The wire needle of a soldering head hangs on this vertical rod. A split clamp 8 mm thick with a 4.02 mm hole holds it above; a swivel with a 4.1 mm hole and a body 10 mm across holds on near its lower end, with the swivel's axis 29 mm below the clamp's underside. The needle must be able to go down a further 20 mm for longer tips. A hand may push the needle sideways with 10 N, 20 mm below the swivel's axis, and it should give no more than a quarter of a millimetre. Flux smoke surrounds it. 600 are needed a year.

The rod is 5 mm, a stock size of bright bar. It is sawn, faced and chamfered 0.5 mm to enter the holes easily, and its lower 12 mm are turned down to 4 mm for the swivel. The swivel's hole stays at 4.1 mm, because the same piece also grips the 4 mm stem of the needle's holder. The clamp's hole has to grow before any rod is made: I ask its designer for 5.02 mm instead of 4.02 mm, which leaves 2.5 mm of brass on each side in its 10 mm arm. I choose 303 stainless because flux attacks plain steel, and a plated rod would be scraped bare by the screws.

The knock bends it with 10 × 49 = 490 N mm at the clamp. On a 5 mm section (12.3 mm³) that is 40 MPa, and the needle moves about 0.07 mm. At its lowest setting the lever is 69 mm, which gives 56 MPa. A 4 mm rod would let the needle move about 0.44 mm there and miss the aim by 0.19 mm. At 5 mm it moves 0.44 × (4/5)⁴ = 0.18 mm, and the thinner end adds about 0.01 mm: 0.19 mm in all, which meets the aim.

The length adds up from below: 6 mm under the swivel's axis, so that its whole body is filled, 29 mm to the clamp, 8 mm through it and 20 mm of adjustment make 63 mm. I cut it at 68 mm, which leaves 5 mm to hold when the needle is at its lowest.

CAD program (CadQuery, mm):

```python
"""Needle rod."""

import cadquery as cq

LEAD_IN = 0.5
ROD_D = 5  # the clamp's hole must grow from 4.02 to 5.02
NEEDLE_ROD = 68
SWIVEL_END = (4, 12)  # diameter and length: 1 mm longer than the swivel's body at each end


def revolved(profile):
    """Turns (radius, z) points about Z."""
    return cq.Workplane("XZ").polyline(profile).close().revolve(360, (0, 0), (0, 1))


def rod_profile(d, length, end, edge=LEAD_IN):
    """Its lower end is turned down, and a short cone leads up to the full diameter."""
    thin, high = end[0] / 2, end[1]
    return [
        (0, 0),
        (thin - edge, 0),
        (thin, edge),
        (thin, high),
        (d / 2, high + d / 2 - thin),
        (d / 2, length - edge),
        (d / 2 - edge, length),
        (0, length),
    ]


d = ROD_D
length = NEEDLE_ROD

result = revolved(rod_profile(d, length, SWIVEL_END))
```
